This plate closes the rear axle box of a 120 kg loaded vehicle and holds one end of every rear suspension pivot. Dimensions are in mm, across from the centreline and up from the plate's lower edge.

- Permanently joined to the aluminium floor, to axle walls whose outer faces lie at ±102, to a top frame 250.5 up, and to two skid ribs at ±76.
- M8 pivot bolts at (±134, 19), (±157, 86) and (±203, 181). They must line up with brackets 76 away once everything is joined.
- The highest pivots carry dampers: up to 1.3 kN each on this plate.
- A battery isolator with a 22 mm bush at (0, 188).
- Shell brackets, held by M5 screws from outside at (±151, 197) and (±181, 198).
- Wet and muddy outside the box; 100 a year.

One flat plate can close the box and reach out to all six pivots, which avoids welding separate ears in line. I cut it by laser from 6 mm 5052-H32. The damper's 1.3 kN bears on an 8 mm bolt at 1,300 / (8 × 6) = 27 MPa.

The wings follow the pivots and keep at least 15 mm from each hole's centre to the edge. A four-sided window in each wing takes out metal between the pivots and the axle wall. The 8.4 mm pivot holes are drilled in line with the brackets once the tub is welded, because welding would pull ready-made holes out of line.

Six millimetres also takes M5 threads directly, with about seven turns, so the shell brackets need no nuts behind the wings. The isolator gets a 22.5 mm hole.

The model, in build123d:

```python
"""Rear bulkhead. x runs across from the centreline and y up from the ground, so the plate's lower edge lies at y = 169."""

import math
from build123d import *

AXLE_Y = 338
LOW_PIVOT, UP_PIVOT, DAMPER_TOP = (134, 188), (157, 255), (203, 350)
BAY = 38  # half the room between a bulkhead and its pivot bracket
HALF = 310
DECK = 433
BELLY = 169
SHOULDER = 399
SKIN = 3
GAP = 0.5
DRAFT = 1  # the shells' upright faces lean in by this angle
WINDOW_Z = 357
EYE_X = 41
SHELL_SCREW_Y = -373
SHELL_SCREW_Z = 369
BOX_HALF = 102
BULKHEAD_T = 6
END_Y = AXLE_Y + BAY
DECK_T = 3
GASKET_T = 2.5
FRAME_T = 5
DECK_Z = DECK - SKIN - DECK_T
FRAME_Z = DECK_Z - GASKET_T - FRAME_T
BRACKET_SCREWS = (150, 180)
FEED_D = 16
END_FEEDS = [(x, 310) for x in (-EYE_X, EYE_X)]
AIR_D = 76
FAN_PITCH = 71.5
FAN_SCREWS = [(u * FAN_PITCH / 2, v * FAN_PITCH / 2) for u in (-1, 1) for v in (-1, 1)]
INLETS = [(x, 372) for x in (-46, 46)]
SWITCH_HOLE = 22.5
CLEAR = {2.5: 2.9, 3: 3.4, 4: 4.5, 5: 5.5, 6: 6.6, 8: 8.4, 10: 10.2}
Y = Vector(0, 1, 0)


def point(place, at=(0, 0, 0)):
    return (place * Pos(at)).position


LEAN = math.tan(math.radians(DRAFT))


def on_flank(sx, y, z):
    """A place on the side of the shell that the brackets carry, z pointing out of it. Worked out for the vehicle's front end; the rear end is the same, turned round."""
    return Location(Plane((sx * (HALF + GAP + (SHOULDER - z) * LEAN), y, z), x_dir=Y, z_dir=(sx, 0, LEAN)))


BRACKETS = [on_flank(sx, SHELL_SCREW_Y, SHELL_SCREW_Z) * Pos(0, 0, -SKIN - 0.1) for sx in (1, -1)]
BRACKET_LEG = -END_Y - BULKHEAD_T - SHELL_SCREW_Y  # the bulkhead's face, along a bracket's x
BRACKET_HOLES = [(BRACKET_LEG - SKIN, 0, x - HALF + SKIN) for x in BRACKET_SCREWS]


def path(points, closed=False):
    """Lines through (u, v) points; a third number rounds that corner."""
    spots, edges, ends = [Vector(p[0], p[1]) for p in points], [], []
    for k, p in enumerate(points):
        radius, here = (p[2] if len(p) > 2 else 0), spots[k]
        if not radius:
            ends.append((here, here))
            continue
        back, on = (spots[k - 1] - here).normalized(), (spots[(k + 1) % len(spots)] - here).normalized()
        half = math.acos(back.dot(on)) / 2
        ends.append((here + back * (radius / math.tan(half)), here + on * (radius / math.tan(half))))
        edges.append(Edge.make_three_point_arc(ends[-1][0], here + (back + on).normalized() * (radius / math.sin(half) - radius), ends[-1][1]))
    return edges + [Edge.make_line(a[1], b[0]) for a, b in zip(ends, ends[1:] + ends[:closed]) if (a[1] - b[0]).length > 1e-6]


def outline(*points):
    face = Face(Wire.combine(path(points, True))[0])
    return face if face.normal_at().Z > 0 else -face


def both_sides(*points):
    """The outline whose right half is given, mirrored about v."""
    return outline(*points, *[(-p[0], *p[1:]) for p in points[::-1]])


def holes(spots, d):
    """Round holes in the sketch that is being built."""
    with Locations(*spots):
        Circle(d / 2, mode=Mode.SUBTRACT)


def moved(spots, by):
    return [(x + by[0], y + by[1]) for x, y in spots]


WING = [(149, 173, 15), (151, 208, 30), (172, 243, 15), (172, 285, 25), (219, 337, 15)]
WING_WINDOW = [(114, 274, 6), (156, 286, 10), (190, 332, 6), (114, 354, 6)]
PIVOTS = [LOW_PIVOT, UP_PIVOT, DAMPER_TOP]
front = False

with BuildPart() as bulkhead:
    with BuildSketch():
        add(both_sides((BOX_HALF + 2, BELLY), (BOX_HALF + 10, WING[0][1]), *WING, (WING[-1][0], 386, 8), (132, 386, 20), (BOX_HALF + 2, FRAME_Z)))
        for sx in (1, -1):
            add(outline(*[(sx * x, z, r) for x, z, r in WING_WINDOW]), mode=Mode.SUBTRACT)
            holes([(sx * x, z) for x, z in PIVOTS], CLEAR[8])
            holes([(sx * point(BRACKETS[0], p).X, point(BRACKETS[0], p).Z) for p in BRACKET_HOLES], 5)
        if front:
            holes(END_FEEDS, FEED_D)
            holes(INLETS, AIR_D)
            holes([p for inlet in INLETS for p in moved(FAN_SCREWS, inlet)], CLEAR[4])
        else:
            holes([(0, WINDOW_Z)], SWITCH_HOLE)
    extrude(amount=BULKHEAD_T)

result = bulkhead.part
```
